- Splash cover for the battery switch of a window cleaning robot; opened by finger now and then, and it must not get lost.
- Datum: centre of a level land on the cover, 15 wide (x) and 39 long (y). The cover falls away by several millimetres beyond the land's −x edge. On the +x side it rises, and a recess, 16.4 x 31.4 at the land's level and centred on the datum, is cut into it for the flap.
- Switch well: 12 x 17 with 1.5 corners, centred at (0, 5), 4.9 deep, with 1 degree of draft. The raised end of the rocker comes to 1.2 below the land, within 5.5 of the well's centre along y.
- A 2.6 mm hole at (3.5, −11) goes through the cover's 2 mm wall, with free space behind.
- Wet glass cleaner, sun, 0 to 40 °C.
- 50,000 a year.

Silicone lets one piece seal, hinge and hold itself, and it stands sun and cleaner. It is pressed in a simple two-part mould from a weighed charge.

A plug under the flap is 12.3 x 17.3 at its root, 0.15 mm a side larger than the well, so it squeezes in and keeps splashes out. It is only 2.5 deep, and hollow, because the raised rocker stands up inside it.

A stud with a 2.5 mm stem goes through the hole. Its 3.8 mm head has a tapered nose and stays behind the wall once it is through. A nose alone, tapered to 1.4 mm, can't be pulled through: it jams 1.2 mm into the 2 mm wall, with its tip still 0.8 mm short of the back. So the nose runs out into a tail to pull by, 2 mm across and 10 long, of which 8.6 mm stand out behind the wall when the nose jams. The tail is cut off afterwards. The flap then swings aside on the stud and can't fall off the building.

The leaf is 16 x 31 and 1.6 thick, with its upper edge rounded. A round tab, 13 across, reaches 4.5 mm past the −x edge, where the cover falls away and a fingertip gets under it.

CAD program (build123d, mm):

```python
"""Side flap."""

from build123d import *

WALL, DRAFT = 2, 1
FLAP_Y = 9
FLAP_W = 16
FLAP_L = 31
FLAP_T = 1.6
FLAP_TAB = (-6, -8)
FLAP_TAB_D = 13
WELL_Y = 14
WELL_W = 12
WELL_L = 17
STUD, STUD_D, STUD_HEAD_D = (3.5, -11), 2.6, 3.8  # the flap swings aside on it
TAIL_D, TAIL_L = 2, 10  # pulls the stud's head through the cover, and is cut off afterwards


def drafted(sketch, z0, z1, angle=DRAFT):
    """The sketch at z0, narrowing by the draft angle toward z1."""
    solid = Solid.extrude_taper(sketch.face(), (0, 0, abs(z1 - z0)), angle)
    return Pos(0, 0, z0) * (solid if solid.center().Z * (z1 - z0) > 0 else solid.mirror(Plane.XY))


def turned(*points):
    """A solid of revolution about z through (radius, height) points."""
    with BuildPart() as part:
        with BuildSketch(Plane.XZ):
            with BuildLine():
                Polyline(*points, close=True)
            make_face()
        revolve(axis=Axis.Z)
    return part.part


def flap_plan(width, length, corner=2.5):
    with BuildSketch() as outline:
        RectangleRounded(width, length, corner)
    return outline.sketch


stem, head = STUD_D / 2 - 0.05, STUD_HEAD_D / 2
with BuildPart() as flap:
    with BuildSketch():
        add(flap_plan(FLAP_W, FLAP_L))
        with Locations(FLAP_TAB):
            Circle(FLAP_TAB_D / 2)
    extrude(amount=FLAP_T)
    fillet(flap.edges().group_by(Axis.Z)[-1], 0.6)
    with Locations((0, WELL_Y - FLAP_Y)):  # hollow plug, squeezed into the well
        add(drafted(flap_plan(WELL_W + 0.3, WELL_L + 0.3, 1.6), 0, -2.5, 4))
        add(drafted(flap_plan(WELL_W - 2.1, WELL_L - 2.1, 0.6), -2.5, 0), mode=Mode.SUBTRACT)
    add(Pos(STUD) * turned((0, 0), (stem, 0), (stem, -WALL - 0.1), (head, -WALL - 0.1),
                             (TAIL_D / 2, -WALL - 1.9), (TAIL_D / 2, -WALL - 1.9 - TAIL_L), (0, -WALL - 1.9 - TAIL_L)))

result = flap.part
```
